- A black bed between a brittle solar cell and the orange floor of its well, seen through a clear cover. It also has to hold the cell in place.
- Datum: centre of the well's floor, in its plane; x to tail, y right, mm.
- Well outline at the floor, radii every 22.5° from nose to tail: 11.2/11.8/12.2/11.5/11.5/12.2/12.9/12.4/11.9.
- Cell: 14 × 18.4 × 0.25, centred at (0.5, 0); it must lie flat.
- Two ribbons, 0.8 × 0.1, go down through 1.4 holes in the floor at (−7, −7.6) and (8, −7.6). The first runs back 5.5 from its hole, under the cell and soldered to it.
- The well is 1.4 deep and the cover sits on its rim.
- Constant small vibration; sun to 50 °C.
- 100,000 a year.

A flat black piece with adhesive is all this needs, so I cut it from self-adhesive PET film in one stroke of a steel-rule die. Its own adhesive holds it to the floor, and a soft bond on top holds the cell. Painting the well would cost more handling and wouldn't hold the cell.

The film is 0.3 mm thick. That is more than the 0.1 mm ribbon under the cell, so the ribbon can lie within the film's thickness. A slot 1.4 mm wide runs from its hole at x −7 to x −1.5 for this. Without the slot the cell would rock on the ribbon and could crack when pressed down. The other ribbon only passes through, so it gets a plain 1.4 mm hole.

The outline follows the well with 0.3 mm of room all round, so the film drops in without riding up the wall. With the cell on it the stack is about 0.55 mm, well below the rim.

The part in CadQuery (millimetres):

```python
"""Backing."""

import math
import cadquery as cq

WINDOW = (11.0, 11.6, 12.0, 11.3, 11.3, 12.0, 12.7, 12.2, 11.7)
WELL_GROW = 0.2
BACKING_T, BACKING_GAP = 0.3, 0.3
CELL_X = 0.5
CELL_L = 14
BUSBAR_Y = -7.6
RIBBON_LAP = 5.5
LEAD_HOLE_D = 1.4
PLUS_HOLE, MINUS_HOLE = ((CELL_X + end * (CELL_L + 1) / 2, BUSBAR_Y) for end in (-1, 1))  # one just beyond each end of the cell, in line with the busbar on its face


def ring(radii, grow=0.0):
    """A smooth outline through radii every 22.5 degrees from nose to tail, grown by grow."""
    points = []
    for k, r in enumerate((*radii[::-1], *radii[1:-1])):
        points.append(tuple((r + grow) * f(k * math.pi / 8) for f in (math.cos, math.sin)))
    return cq.Workplane("XY").spline(points, periodic=True, parameters=list(range(len(points) + 1)), makeWire=True)


result = (
    ring(WINDOW, grow=WELL_GROW - BACKING_GAP)
    .moveTo(*MINUS_HOLE)
    .circle(LEAD_HOLE_D / 2)
    .moveTo(PLUS_HOLE[0] + RIBBON_LAP / 2, PLUS_HOLE[1])  # the plus ribbon lies in this slot, so the cell lies flat
    .slot2D(RIBBON_LAP + LEAD_HOLE_D, LEAD_HOLE_D)
    .extrude(BACKING_T)
)
```
